Under the round 127 mm deck of a small indoor robot, one part must set three gearmotors in place; 500 are needed a year. Measured from the deck's centre, the drives point outward at -105°, 15° and 135°. Each gearbox's flat inner face is 45 mm out and its top 1 mm below the deck. A motor cradle 21.5 mm wide runs inward to 29 mm, its middle 23.25 mm counterclockwise of the shaft and its top 3 mm below the deck. A 6 mm strap round the motor stands 0.8 mm higher and reaches in to 17.2 mm. An upright plate, 27 mm wide and 3 mm thick, holds each motor's tail at 25.5 to 28.5 mm out; it pulls down with up to 51 N. Screw heads, 5.6 mm across and 2.4 mm high, hang under the deck at (38, 0) and (-17, ±26), and must stay reachable. A motor's leads rise at (1, 31.4) through a 6 mm hole.

Three drives have to agree in angle and distance, so one flat plate sets them all. It is cut from 3 mm acrylic on the laser and cemented to the deck.

Each gearbox stands against a straight edge 45 mm from the centre. The plate hangs 3 mm down and the gearbox top is 1 mm below the deck, so they meet over 2 mm of height. Beside that edge, a 22.1 mm notch clears the cradle by 0.3 mm a side, and an 8 mm notch lets the strap in.

The upright plate goes into a slot 27.3 x 3.3 mm. The notches open parts of its long sides, which leaves about 90 mm² to cement: 51 N / 90 mm² is 0.6 MPa. A 4.5 mm finger closes the slot's far end.

Holes of 5.9 mm fit over the screw heads. They locate the plate while the cement sets and leave the screws open to a driver. The outer corners are rounded to 2 mm.

The part in FreeCAD (millimetres):

```python
"""Motor frame. Cemented under the deck, over the heads of its screws. Each gearbox stands against a straight edge, and its bracket in a slot. The origin is under the deck's centre; z = 0 is the plate's underside, 3 mm below the deck"""

import FreeCAD as App
import Part
from FreeCAD import Vector

SHEET = 3  # thickness of this plate and of the upright ones
PLAY = 0.3  # of whatever goes into a laser-cut slot or hole
CASE_BACK = -13
CASE_FRONT = 34
CASE_T = 14.5
STRAP_W = 6
MODULE = 0.5
STAGES = [(9, 36, 0.35), (16, 32, 0.15), (16, 32, 0.15), (12, 36, 0.3)]  # pinion, wheel, shift: 1:48
LAY_X = MODULE * sum(STAGES[3][:2]) / 2  # the steel gear pin
MOTOR_X = LAY_X + MODULE * sum(STAGES[0][:2]) / 2
DRIVE_ANGLES = [-105, 15, 135]  # front, right, left
CASE_R = 59.5  # from the deck's centre to the gearbox's outer face
BRACKET_Z, BRACKET_R = -34, 13.5  # upright plate at the motor's tail: its place from the gearbox's outer face, and half its width
FRAME_FINGER, FRAME_NOTCH, FRAME_CORNER = 4.5, 16.5, 2  # the plate that sets the three drives
DECK_HOLE_D = 6
BOX_X = 9
SCREW_HEAD = 5.6
RISER = (-8, 31.4)
BOX_MOUNTS = [(-26, -26), (29, 0), (-26, 26)]  # screws from under the deck, between the motors


def placed(points, x, y, turn=0):
    rotation = App.Rotation(Vector(0, 0, 1), turn)
    return [Vector(x, y, 0) + rotation.multVec(Vector(px, py, 0)) for px, py in points]


DECK_MOUNTS, DECK_RISER = placed(BOX_MOUNTS, BOX_X, 0), placed([RISER], BOX_X, 0)

edge, near = CASE_R - CASE_T, CASE_R + BRACKET_Z - PLAY / 2
far, slot, cradle, strap = near + SHEET + PLAY, BRACKET_R + PLAY / 2, CASE_FRONT - MOTOR_X + PLAY, STRAP_W / 2 + 1
notch = [(far, cradle), (far, slot), (near, slot), (near, strap), (FRAME_NOTCH, strap)]
corners = [(edge, CASE_BACK), (far + FRAME_FINGER, MOTOR_X + slot + FRAME_FINGER)]
arm = [corners[0], (edge, MOTOR_X - cradle), *((r, MOTOR_X - t) for r, t in notch), *((r, MOTOR_X + t) for r, t in reversed(notch)),
       (far + FRAME_FINGER, MOTOR_X + cradle), corners[1]]

outline = [p for angle in DRIVE_ANGLES for p in placed(arm, 0, 0, angle)]
frame = Part.Face(Part.makePolygon(outline + outline[:1])).extrude(Vector(0, 0, SHEET))

# upright edges at the outer corners of the arms
middles = [p + Vector(0, 0, SHEET / 2) for angle in DRIVE_ANGLES for p in placed(corners, 0, 0, angle)]
frame = frame.makeFillet(FRAME_CORNER, [e for e in frame.Edges if any((e.CenterOfMass - m).Length < 0.01 for m in middles)])

holes = [Part.makeCylinder((SCREW_HEAD + PLAY) / 2, SHEET + 2, p - Vector(0, 0, 1)) for p in DECK_MOUNTS]
holes += [Part.makeCylinder(DECK_HOLE_D / 2, SHEET + 2, p - Vector(0, 0, 1)) for p in DECK_RISER]
for hole in holes:
    frame = frame.cut(hole)

result = frame
Part.show(result)
```
